The electronics of a turbo pump's 160 W motor need a cover on the pump's side, 400 a year, indoors and cooled by air. The datum is the centre of a flat on the pump, 80 mm wide and reaching 31 mm down and 33 mm up; the flat has M3 threads, 8 mm deep, at ±27 mm across and ±25 mm in height. A feedthrough flange of 28 x 14 mm sits 19.5 mm above centre, with pins standing 9 mm out. The circuit board, an octagon of 56 x 52 mm, faces the pump with its tall parts; its back lies 34 mm from the flat, with screws at ±23 mm across. Three lamps sit 23.5 mm below centre, one in the middle and one 6 mm to each side of it. Two M12 x 1.5 cable connectors enter the right side, as one faces the flat, 10 mm from the flat, at -9 and +10 mm height. There is 75 mm of free depth.

Heat has to leave a closed box, so the case is aluminium. At 400 a year I mill it from a 6061 block, which needs no casting tool, and anodise it black.

It measures 64 x 60 x 42 mm with 3 mm walls. The room inside is an octagon: its cut corners leave solid metal for the four fixing screws. These sit in 6 mm wells, 29 mm above the flat, so M3 x 35 screws reach 6 mm into the pump instead of running the full depth.

Two bosses 34 mm from the flat carry the board and lead some of its heat into the case. Beyond them 5 mm stays free behind the board.

The side wall is threaded directly for both connectors. At 3 mm it gives only two turns of thread, enough for light cables that are tied nearby. Three 3 mm holes show the lamps.

The part in build123d (millimetres):

```python
"""Drive case."""

import math
from build123d import *

def corners(dx, dy, x=0, y=0):
    return [(x + i * dx, y + j * dy) for j in (-1, 1) for i in (-1, 1)]


PITCH = {3: 0.5, 4: 0.7, 5: 0.8, 6: 1, 8: 1.25}
CLEAR = {3: 3.4, 4: 4.5, 5: 5.5, 6: 6.6, 8: 9}
GLAND_D = 12
DRIVE_CASE = (64, 60, 42)
DRIVE_GLAND_AT = (-9, 10)
FAN_LEAD_AT = (10, 10)
DRIVE_WALL = 3
DRIVE_SCREWS, DRIVE_SCREW_SEAT, DRIVE_BOARD_SCREWS, DRIVE_BOARD_Z = corners(27, 25), 29, [(-23, 0), (23, 0)], 34
DRIVE_LAMPS = [(x, -23.5) for x in (-6, 0, 6)]
ALONG_X = Plane.YZ
CUT = Mode.SUBTRACT
MIDDLE = [(0, 0)]


def rod(d, z0, z1, spots=MIDDLE, on=Plane.XY, mode=Mode.ADD):
    with BuildSketch(on.offset(z0)) as circles:
        with Locations(*spots):
            Circle(d / 2)
    extrude(circles.sketch, z1 - z0, dir=on.z_dir, mode=mode)


def bore(d, z0, z1, spots=MIDDLE, on=Plane.XY):
    rod(d, z0, z1, spots, on, CUT)


def tapped(m, mouth, end, spots=MIDDLE, on=Plane.XY):
    """Blind threads, drilled three pitches deeper than they are tapped."""
    bore(m, mouth, end, spots, on)
    bore(round(m - PITCH[m] + 0.01, 1), end, end + math.copysign(3 * PITCH[m], end - mouth), spots, on)


def pad(w, h, z0, z1, spots=MIDDLE, radius=0, on=Plane.XY, mode=Mode.ADD):
    with BuildSketch(on.offset(z0)) as outlines:
        with Locations(*spots):
            RectangleRounded(w, h, radius) if radius else Rectangle(w, h)
    extrude(outlines.sketch, z1 - z0, dir=on.z_dir, mode=mode)


def prism(outline, z0, z1, radius=0, on=Plane.XY, mode=Mode.ADD):
    """A polygon extruded; radius is one for all corners, or one for each."""
    radii = radius if isinstance(radius, list) else [radius] * len(outline)
    with BuildSketch(on.offset(z0)) as section:
        Polygon(*outline, align=None)
        for corner, r in zip(outline, radii):
            if r:
                fillet(section.vertices().sort_by_distance((*corner, 0))[0], r)
    extrude(section.sketch, z1 - z0, dir=on.z_dir, mode=mode)


def mirrored(half):
    """An outline and its mirror image across u = 0, in one run."""
    return [*half, *((-u, v) for u, v in half[::-1] if u)]


def drive_room(inset=0):
    """An octagon that leaves the corners to the screws."""
    x, y = (size / 2 - DRIVE_WALL - inset for size in DRIVE_CASE[:2])
    cut = 10 - inset / 2
    return mirrored([(x - cut, -y), (x, cut - y), (x, y - cut), (x - cut, y)])


wide, high, deep = DRIVE_CASE
with BuildPart() as case:
    pad(wide, high, 0, deep, radius=5)
    chamfer(case.edges().group_by(Axis.Z)[-1], 1)
    prism(drive_room(), 0, DRIVE_BOARD_Z, 5.5, mode=CUT)
    with BuildSketch(Plane.XY.offset(DRIVE_BOARD_Z)) as room:
        Polygon(*drive_room(), align=None)
        with Locations(*((x + math.copysign(5, x), y) for x, y in DRIVE_BOARD_SCREWS)):  # the board's bosses
            SlotCenterToCenter(10, 6, mode=CUT)
        fillet(room.vertices().filter_by(lambda v: abs(v.Y) > 4 or abs(v.X) > wide / 2 - DRIVE_WALL - 1), 5.5)
    extrude(amount=deep - DRIVE_WALL - DRIVE_BOARD_Z, mode=CUT)
    tapped(3, DRIVE_BOARD_Z, DRIVE_BOARD_Z + 4.5, DRIVE_BOARD_SCREWS)
    bore(CLEAR[3], 0, deep, DRIVE_SCREWS)
    bore(6, DRIVE_SCREW_SEAT, deep, DRIVE_SCREWS)
    bore(3, deep - DRIVE_WALL, deep, DRIVE_LAMPS)
    bore(GLAND_D, 0, wide, [DRIVE_GLAND_AT, FAN_LEAD_AT], ALONG_X)

result = case.part
```
